A small brushless motor needs a pinion on its shaft, to drive a moulded acetal internal gear in a servo.

The internal gear has 59 teeth, module 0.5, 25° pressure angle, and its axis is 11.4 mm from the motor's; 0.1 mm of that distance is set aside as play. Its teeth are 3.6 mm long, measured from the web at their front end, and the motor's shaft tip stops 0.4 mm short of that web. The shaft's end is 3.0 mm in diameter for 4.2 mm, with a flat 1.2 mm from the axis, and then steps up to 4.0 mm. The pinion must go through a 14 mm hole with the motor.

The motor gives 0.09 N·m at most and runs at 1,700 rpm, both ways. Dew may reach this space. Make 4,000 a year.

With 0.1 mm of play the theoretical distance is 11.5 mm, so the pinion has 59 − 2 × 11.5/0.5 = 13 teeth. At 25° that is clear of undercut. Its tips are 7.5 mm across, well inside the 14 mm hole.

Tooth load is 0.09/0.00325 = 28 N against acetal, so the metal needs no hardening. 303 stainless cuts cleanly and doesn't rust in dew. The blank is turned, the bore broached, and the teeth hobbed on that bore so they run true to the shaft.

The bore is 3.04 mm with a flat 1.22 mm from the axis. That leaves a thin gap for bonding, while the flat stops the pinion turning if the bond fails. About 1.1 mm of metal remains under the teeth. Length is 4.2 mm, the whole flatted end, so the step in the shaft locates it; 3.2 mm overlaps the gear's teeth. Tip edges have 0.3 mm chamfers.

The model, in CadQuery:

```python
"""Motor pinion."""

import math
import cadquery as cq


def polar(radius, angle):
    return (radius * math.cos(math.radians(angle)), radius * math.sin(math.radians(angle)))


RUNNING = 0.04
EDGE = 0.3
MODULE, PRESSURE_ANGLE, BACKLASH = 0.5, 25, 0.03
PINION_TEETH = 13
PINION_L = 4.2
MOTOR_END_D = 3.0
MOTOR_FLAT = 1.2
PINION_BORE, PINION_FLAT = MOTOR_END_D + RUNNING, MOTOR_FLAT + RUNNING / 2


def tip_d(teeth):
    return MODULE * (teeth + 2)


def flank(teeth, thicker, low, high):
    """(radius, angle from the tooth's middle) up one involute flank."""
    pitch, alpha = MODULE * teeth / 2, math.radians(PRESSURE_ANGLE)
    base, involute = pitch * math.cos(alpha), lambda a: math.tan(a) - a
    half = (math.pi * MODULE / 2 + thicker) / (2 * pitch) + involute(alpha)
    start = max(low, base)
    radii = [low] * (low < base) + [start + (high - start) * (k / 4) ** 1.5 for k in range(5)]
    return [(r, math.degrees(half - involute(math.acos(min(base / r, 1))))) for r in radii]


def gear_flank(teeth):
    return flank(teeth, -BACKLASH, MODULE * (teeth / 2 - 1.25), tip_d(teeth) / 2)


def toothed(teeth, side):
    """The closed toothed outline with that flank, a tooth's middle on +x."""
    step = 360 / teeth
    (root, root_angle), tip = side[0], side[-1][0]
    outline = cq.Workplane("XY").moveTo(*polar(root, -root_angle))
    for k in range(teeth):
        middle = k * step
        rise, fall = ([polar(r, middle + way * a) for r, a in side] for way in (-1, 1))
        outline = (
            outline.lineTo(*rise[1])
            .spline(rise[2:], includeCurrent=True)
            .threePointArc(polar(tip, middle), fall[-1])
            .spline(fall[-2:0:-1], includeCurrent=True)
            .lineTo(*fall[0])
            .threePointArc(polar(root, middle + step / 2), polar(root, middle + step - root_angle))
        )
    return outline.close()


teeth = toothed(PINION_TEETH, gear_flank(PINION_TEETH)).extrude(PINION_L + 2).translate((0, 0, -1))
blank = (
    cq.Workplane("XY")
    .circle(tip_d(PINION_TEETH) / 2)
    .extrude(PINION_L)
    .faces("<Z or >Z")
    .edges()
    .chamfer(EDGE)
    .intersect(teeth)
)

half_flat = math.sqrt((PINION_BORE / 2) ** 2 - PINION_FLAT**2)
bore = (
    cq.Workplane("XY")
    .moveTo(PINION_FLAT, half_flat)
    .threePointArc((-PINION_BORE / 2, 0), (PINION_FLAT, -half_flat))
    .close()
    .extrude(PINION_L)
)

result = blank.cut(bore)
```
